The right side of a robot's head is closed by a shell that holds a loudspeaker and receives a snap-in ear cover. The datum is the centre of the ear's round front end, on the head's mid-plane; positions are rearward, then upward. The centre shells end 43 mm out, with a 2 mm lip lying 1.35 mm under the skin. They are gated on the lip's end, at (-3.7, 46.8) and (8.3, -49.2), where a scar may stand 0.5 mm proud. The head's frame offers posts for 2.9 mm screws, ending 42 mm out, at (-10.2, ±10) and (29.8, 11). The ear cover is 58.4 mm long, from -19.7 to 38.7, and 39.4 mm high, its top edge falling 6° to the rear; it stands 79 mm out and hooks in at 75.6 mm at both ends. The speaker, 28 mm across and 5 mm deep, sits behind it at (11.3, 0). A screen frame reaches round the front to 64.35 mm out. The outer skin bulges to 87.5 mm. Children squeeze the head with about 40 N. Indoor use, 5,000 a year.

The visible side of the head should show no screws, so they go where the ear will cover them. The cap is an ABS shell 2.5 mm thick, drawn sideways. Its edge is rebated to lap over the centre shells' lip, which hides the seam's gap and slows dust, though it does not seal.

A pocket for the ear, with a 1.8 mm floor, is sunk into the bulge. Three tubes run from that floor down to the frame's posts, and the screws' heads sit at their bottoms. The tubes also take a squeeze straight to the frame: 40 N on three sections of about 33 mm² is 0.4 MPa, so the thin shell need not carry it.

The speaker drops into a ring on the back of the floor, behind a 25 mm opening that leaves its rim a seat for glue. At each end of the pocket a window with a ledge behind it takes the ear's hook. The front edge is notched for the screen frame, with 0.3 mm of clearance.

The model, in FreeCAD:

```python
"""Cap right. It lies at -x, with x = 0 on the head's mid-plane; y runs rearward and z upward, and the brief's datum is at y = -18.3, z = 168.2."""

import math
import FreeCAD as App
import Part
from FreeCAD import Vector

HEAD_OUTLINE = [
    (-74.5, 150, 0, 0), (-74.5, 186, 0, 0), (-73.5, 207, 0, 0), (-62, 214.5, 0, 0), (-30, 217, 0, 0), (10, 216, 0, 0), (50, 212, 0, 0),
    (74, 202, 0, 0), (82, 186, 0, 0), (83, 168, 0, 0), (81.5, 153, 0, 0), (66.5, 144.5, 0, 1), (46, 133.5, 0, 1), (31, 126, 0.4, 1),
    (18, 123.5, 1, 0.5), (-10, 123.5, 1, 0), (-35, 124, 1, 0), (-46, 124, 1, 0), (-54, 124.5, 0, 0), (-66, 125.5, 0, 0), (-74, 130, 0, 0)]
HEAD_ROWS = [  # x, front, rear, bottom, top, keel, dish, roundness
    (0, -74.8, 84.5, 123, 218.5, 0, 1, 0), (15, -74.8, 84.5, 123, 218.5, 0, 1, 0), (26, -74.8, 84.2, 123, 218.2, 0, 1, 0),
    (34, -74.7, 83.8, 123, 217.8, 1, 0, 0), (43, -74.4, 83.2, 123.3, 217.3, 1, 0, 0), (51, -74, 80, 124, 216.5, 1, 0, 0),
    (59, -73.5, 75.5, 124.5, 215.5, 0, 0, 0.05), (71, -72, 66, 125.5, 212.5, 0, 0, 0.15), (82.5, -60, 46, 132, 202, 0, 0, 0.4),
    (86, -47, 17, 145, 190, 0, 0, 0.7), (87.5, -30, -6, 158, 177, 0, 0, 0.8)]
KEEL_DROP, DISH_IN, DISH_UP = 7, 3, 5.5
WALL, THIN, RIB = 2.5, 1.8, 1.4  # shells, inlays, ribs
GAP = 0.3  # the line between two covers
LIP = 2
REBATE_DEPTH = 1.2
DRAFT = 0.75
SHUT_OFF = 3  # the draft of faces at which the mould's halves shut on each other
SCAR, SCAR_D = 0.5, 9  # room behind a seam for the scar of a gate, and its width
BIG = dict(clear=3.2, well=6.2)  # ST2.9 for plastics
HOOK_W = 4
HOOK_T = 1.2
HOOK_NOSE = 2.3
X = Vector(1, 0, 0)
SIDE = App.Rotation(Vector(0, 1, 0), Vector(0, 0, 1), Vector(1, 0, 0))
FRONT = App.Rotation(Vector(1, 0, 0), Vector(0, 0, 1), Vector(0, -1, 0))


def oblong(u0, u1, v0, v1, r):
    return [(u0, v0, r), (u1, v0, r), (u1, v1, r), (u0, v1, r)]


HEAD_SEAM = 43
FACE_Z = 168.2
LIP_GATES = {"top": Vector(HEAD_SEAM + LIP, -22, 215), "bottom": Vector(HEAD_SEAM + LIP, -10, 119)}
CHEEK_POST = 42
BEZEL_SIDE = [(59, -34.5, 9), (59, -15.6, 1), (64.5, -13.8, 3), (64.5, 13.8, 3), (59, 15.6, 1), (59, 34.5, 9), (0, 35.1, 0)]
BEZEL = [(x, FACE_Z + z, r) for x, z, r in BEZEL_SIDE] + [(-x, FACE_Z - z, r) for x, z, r in BEZEL_SIDE]
EAR_Y, EAR_Z, EAR_R, EAR_REAR, EAR_FALL = -18.3, FACE_Z, 19.8, 20.5, math.radians(6)
EAR_BROW = EAR_Y + EAR_R * math.tan(EAR_FALL / 2)  # behind it the ear's upper edge falls
EAR = [(EAR_Y - EAR_R, EAR_Z - EAR_R, EAR_R), (EAR_REAR, EAR_Z - EAR_R, 12), (EAR_REAR, EAR_Z + EAR_R - (EAR_REAR - EAR_BROW) * math.tan(EAR_FALL), 11),
       (EAR_BROW, EAR_Z + EAR_R, EAR_R), (EAR_Y - EAR_R, EAR_Z + EAR_R, EAR_R)]
EAR_FLOOR, EAR_HOOKS = 79, (EAR, EAR_Z, 75.6)
CAP_SCREWS = [(-28.5, EAR_Z - 10), (-28.5, EAR_Z + 10), (11.5, EAR_Z + 11)]
SPEAKER_Y = -7
SPEAKER_D = 28


def blend(points, t, closed=False):
    """The point at t of the cubic B-spline that the points control."""
    count = len(points)
    first = math.floor(t) if closed else min(max(math.floor(t), 0), count - 2)
    f = t - first
    if not closed:
        points = [*points, points[-1] * 2 - points[-2], points[0] * 2 - points[1]]
    weights = ((1 - f) ** 3, 3 * f**3 - 6 * f * f + 4, -3 * f**3 + 3 * f * f + 3 * f + 1, f**3)
    near = [points[(first + k - 1) % len(points)] for k in range(4)]
    return sum((p * (w / 6) for w, p in zip(weights, near)), Vector())


def spline(points, start_way, end_way):
    """The cubic spline through the points at parameters 0, 1, 2..., with these derivatives at its ends."""
    last = len(points) - 1
    inner = list(points)
    for _ in range(40):
        inner[0] = (points[0] * 6 + start_way * 2 - inner[1] * 2) * 0.25
        for i in range(1, last):
            inner[i] = (points[i] * 6 - inner[i - 1] - inner[i + 1]) * 0.25
        inner[last] = (points[last] * 6 - end_way * 2 - inner[last - 1] * 2) * 0.25
    poles = [points[0], points[0] + start_way * (1 / 3), *inner[1:last], points[last] - end_way * (1 / 3), points[last]]
    curve = Part.BSplineCurve()
    curve.buildFromPolesMultsKnots(poles, [4] + [1] * (last - 1) + [4], [float(i) for i in range(last + 1)], False, 3)
    return curve.toShape()


def ring(net, t, depth=0.0, flat=False):
    """The section at t of the skin over a net of control points, moved inward by depth; a flat one is kept level in x."""
    here, behind, ahead = ([blend(column, t + dt) for column in zip(*net)] for dt in (0, -0.01, 0.01))
    count, points = 2 * len(here), []
    for k in range(count):
        along = blend(ahead, k / 2, True) - blend(behind, k / 2, True)
        around = blend(here, k / 2 + 0.01, True) - blend(here, k / 2 - 0.01, True)
        points.append(blend(here, k / 2, True) + along.cross(around).normalize() * depth)
    if flat:
        level = sum(p.x for p in points) / count
        points = [Vector(level, p.y, p.z) for p in points]
    halves = []
    for start in (0, count // 2):
        run = [points[(start + k) % count] for k in range(count // 2 + 1)]
        ways = [(points[(k + 1) % count] - points[k - 1]) * 0.5 for k in (start, (start + count // 2) % count)]
        halves.append(spline(run, *ways))
    return Part.Wire(halves)


def head_net():
    (y0, y1), (z0, z1) = ((min(p[i] for p in HEAD_OUTLINE), max(p[i] for p in HEAD_OUTLINE)) for i in (0, 1))
    rows = []
    for x, front, rear, low, top, keel, dish, roundness in HEAD_ROWS:
        rows.append([])
        for y, z, on_keel, in_dish in HEAD_OUTLINE[::-1]:
            u, v = 2 * (y - y0) / (y1 - y0) - 1, 2 * (z - z0) / (z1 - z0) - 1
            pull = 1 - roundness + roundness / math.hypot(u, v)
            rows[-1].append(Vector(x, (front + rear + u * pull * (rear - front)) / 2 - DISH_IN * dish * in_dish,
                                   (low + top + v * pull * (top - low)) / 2 - KEEL_DROP * keel * on_keel + DISH_UP * dish * in_dish))
    return rows


def cap_skin(depth=0.0, steps=3):
    """The left side of the head, from a little inside the seam."""
    net, first, last = head_net(), 3, len(HEAD_ROWS) - 1
    count = (last - first) * steps
    sections = [ring(net, first + (last - first) * k / count, depth, k in (0, count)) for k in range(count + 1)]
    return Part.makeLoft(sections, True, False, False, 8)


def rounded(corners, grow=0.0):
    """The outline through corners (u, v, radius), listed anticlockwise, moved outward by grow."""
    arcs = []
    for before, (u, v, r), after in zip(corners[-1:] + corners[:-1], corners, corners[1:] + corners[:1]):
        tip = Vector(u, v, 0)
        come = (tip - Vector(before[0], before[1], 0)).normalize()
        go = (Vector(after[0], after[1], 0) - tip).normalize()
        turn = math.atan2(come.cross(go).z, come.dot(go))
        side = math.copysign(1, turn)
        out = [Vector(way.y, -way.x, 0) for way in (come, (come + go).normalize(), go)]
        centre = tip - come * (r * abs(math.tan(turn / 2))) - out[0] * (side * r)
        radius = max(r + side * grow, 0.2) if r else 0
        centre = centre + out[1] * ((side * (r - radius) + grow) / math.cos(turn / 2))
        arcs.append([centre + way * (side * radius) for way in out])
    edges = []
    for arc, following in zip(arcs, arcs[1:] + arcs[:1]):
        if (arc[2] - arc[0]).Length > 1e-4:
            edges.append(Part.Arc(*arc).toShape())
        if (following[0] - arc[2]).Length > 1e-4:
            edges.append(Part.makeLine(arc[2], following[0]))
    return Part.Wire(edges)


def prism(plane, corners, start, end, grow=0.0, draft=0.0):
    """The outline drawn from start to end along the plane's normal; it narrows by the draft on its way."""
    normal = plane.multVec(Vector(0, 0, 1))
    first = rounded(corners, grow)
    first.Placement = App.Placement(normal * start, plane)
    if not draft:
        return Part.Face(first).extrude(normal * (end - start)).removeSplitter()
    second = rounded(corners, grow - abs(end - start) * math.tan(math.radians(draft)))
    second.Placement = App.Placement(normal * end, plane)
    return Part.makeLoft([first, second], True, True)


def rod(start, way, length, d, draft=DRAFT):
    """A round feature of diameter d at start, that widens by the draft along way."""
    if not draft:
        return Part.makeCylinder(d / 2, length, start, way)
    return Part.makeCone(d / 2, d / 2 + length * math.tan(math.radians(draft)), length, start, way)


def block(x0, x1, y0, y1, z0, z1):
    return Part.makeBox(abs(x1 - x0), abs(y1 - y0), abs(z1 - z0), Vector(min(x0, x1), min(y0, y1), min(z0, z1)))


def well(foot, way, screw, length=60):
    """The tube that sinks a screw's head to a floor at foot; it opens along way."""
    return rod(foot, way, length, screw["well"] + 2 * RIB)


def well_bore(foot, way, screw, length=60):
    return rod(foot + way * THIN, way, length, screw["well"]).fuse(clearance(foot, way, screw))


def clearance(foot, way, screw, length=3):
    return rod(foot - way * 0.01, way, length, screw["clear"])


def hook_band(z, catch, wide):
    """The band across an inlay in which its two hooks lie."""
    return prism(SIDE, oblong(-90, 90, z - wide / 2, z + wide / 2, 0), catch - HOOK_NOSE, catch + 14, draft=-SHUT_OFF)


def hook_ledges(outline, z, catch, floor):
    """Behind a pocket's floor, the ledges that an inlay's hooks catch on."""
    band = prism(SIDE, outline, catch, floor - 1, RIB + 0.1).common(hook_band(z, catch, HOOK_W + 3.2))
    return band.cut(prism(SIDE, outline, catch, floor, -0.5)).Solids


def hook_windows(outline, z, catch, floor):
    """The windows for an inlay's hooks in its pocket's floor, with room for them to bend."""
    band = prism(SIDE, outline, floor, catch - 1, 0.1, -DRAFT).common(
        block(catch - 2, floor + 1, -90, 90, z - HOOK_W / 2 - 0.6, z + HOOK_W / 2 + 0.6))
    return band.cut(prism(SIDE, outline, catch - 1, floor, -HOOK_T - 1.1)).Solids


def scar_room(skin, gate, way):
    """In the inner half of a shell's edge, room for the scar of its neighbour's gate, which points along way."""
    return rod(gate - way, way, 1 + GAP / 2 + SCAR, SCAR_D, -DRAFT).common(skin).Solids


def lap(net, row, depth, x0, x1):
    """The skin's section at that row, depth under the skin, drawn along x from x0 to x1."""
    wire = ring(net, row, depth, True)
    wire.translate(X * (x0 - wire.Vertexes[0].X))
    return Part.Face(wire).extrude(X * (x1 - x0))


def face_opening(grow=GAP / 2):
    return prism(FRONT, BEZEL, 60, 100, grow)


def make_cap_left():
    feet = [Vector(CHEEK_POST, y, z) for y, z in CAP_SCREWS]
    speaker = Vector(EAR_FLOOR - THIN, SPEAKER_Y, EAR_Z)
    seam_row = [row[0] for row in HEAD_ROWS].index(HEAD_SEAM)
    half_skin = cap_skin(WALL / 2)
    cap = cap_skin().cut(cap_skin(WALL))
    cap = cap.cut(block(20, HEAD_SEAM + GAP / 2, -100, 100, 100, 240))
    cap = cap.cut(lap(head_net(), seam_row, REBATE_DEPTH, 40, HEAD_SEAM + LIP + 0.1))
    cap = cap.cut([face_opening(), *[room for gate in LIP_GATES.values() for room in scar_room(half_skin, gate, X)]])
    cap = cap.fuse(prism(SIDE, EAR, EAR_FLOOR - THIN, 92, THIN, -1).common(half_skin).Solids)
    cap = cap.cut(prism(SIDE, EAR, EAR_FLOOR, 92, 0.1, -1))
    cap = cap.fuse([well(foot, X, BIG, EAR_FLOOR - CHEEK_POST - 1) for foot in feet] + hook_ledges(*EAR_HOOKS, EAR_FLOOR))
    cap = cap.fuse(rod(speaker + X * 0.5, X * -1, 3, SPEAKER_D + 2 * RIB, -DRAFT))  # the speaker's seat
    cap = cap.cut([rod(speaker, X * -1, 3, SPEAKER_D + 0.15), rod(speaker, X, THIN, SPEAKER_D - 3, 0)])
    return cap.cut([well_bore(foot, X, BIG, 40) for foot in feet] + hook_windows(*EAR_HOOKS, EAR_FLOOR))


result = make_cap_left().mirror(Vector(0, 0, 0), X)
Part.show(result)
```
